Each guard-rail stand on an orchard platform has an upright and, further out, a shorter post that steadies the sliding rail; this bar joins them at mid-height. Taking the upright's outer face as zero, the bar starts there, a 40 mm square post stands on it centred at 245 mm, and a 35 mm square brace meets its underside between 232 and 278 mm. When somebody pushes the rail outward with 500 N, the post presses down with about 0.9 kN. Outdoor life is ten years, and 160 bars a year are needed.

The brace lies almost under the post, so most of the load goes straight through the bar. Even if the brace did nothing, 0.92 kN × 0.245 m = 225 N m would give only about 65 MPa in a 40 × 40 × 2 mm tube. That size also matches the post's width, so the walls line up at the weld.

The bar is 305 mm long, which leaves 27 mm beyond the brace for the weld.

It is sawn square from S355 and hot-dip galvanized with the stand. The upright closes the inner end, so 11 mm holes go through both side walls, 18 mm from that end, with another pair 25 mm from the outer one. The outer end stays open, and its edges are broken for the people who brush past.

The model, in build123d:

```python
"""Stand bar, drawn on end: z runs outward from the upright's outer face, and x points up on the stand."""

from functools import cache
from math import cos, radians, sin, tan
from build123d import *

X = Vector(1, 0, 0)
Y = Vector(0, 1, 0)


def sind(a): return sin(radians(a))


def cosd(a): return cos(radians(a))


def tand(a): return tan(radians(a))


SHS_40 = (40, 40, 2, 4)
EDGE_BREAK = 0.3
VENT_D = 11  # vents and drains for the zinc bath
STAND_X = 220
STAND_BAR_X = 545


def rods(starts, way, d, length, mode=Mode.ADD):
    with Locations(*[Plane(Vector(p), z_dir=way) for p in starts]):
        Cylinder(d / 2, length, align=(Align.CENTER, Align.CENTER, Align.MIN), mode=mode)


def holes(starts, way, d, depth):
    rods(starts, way, d, depth, Mode.SUBTRACT)


def through(spots, d, reach=60):
    """Holes along Y at (x, z): through a standing plate, or through both side walls of a tube."""
    holes([(x, -reach, z) for x, z in spots], Y, d, 2 * reach)


def tube(section, length, start=0, end=0, vents=False, bare=False):
    """A length of hollow section or pipe along Z, its depth along X, sawn at the angles start and end; if an end stays bare, its square cuts are broken inside and out."""
    deep = section[0]
    with BuildSketch(Plane.XY.offset(-2 * deep)) as stock:
        if len(section) == 2:
            Circle(deep / 2)
            Circle(deep / 2 - section[1], mode=Mode.SUBTRACT)
        else:
            _, wide, wall, r = section
            RectangleRounded(deep, wide, r)
            RectangleRounded(deep - 2 * wall, wide - 2 * wall, r - wall, mode=Mode.SUBTRACT)
    extrude(stock.sketch, length + 4 * deep)
    split(bisect_by=Plane((0, 0, 0), z_dir=(-sind(start), 0, cosd(start))))
    split(bisect_by=Plane((0, 0, length), z_dir=(sind(end), 0, -cosd(end))))
    if bare:
        chamfer(faces().filter_by(Axis.Z).edges(), EDGE_BREAK)
    if vents:
        holes([(0, 0, z) for z in (22 - tand(start) * deep / 2, length - 22 - tand(end) * deep / 2)], -X, VENT_D, deep)


@cache
def make_stand_bar():
    length = STAND_BAR_X - STAND_X - 20
    with BuildPart() as part:
        tube(SHS_40, length, bare=True)
        through([(0, 18), (0, length - 25)], VENT_D)
    return part.part


result = make_stand_bar()
```
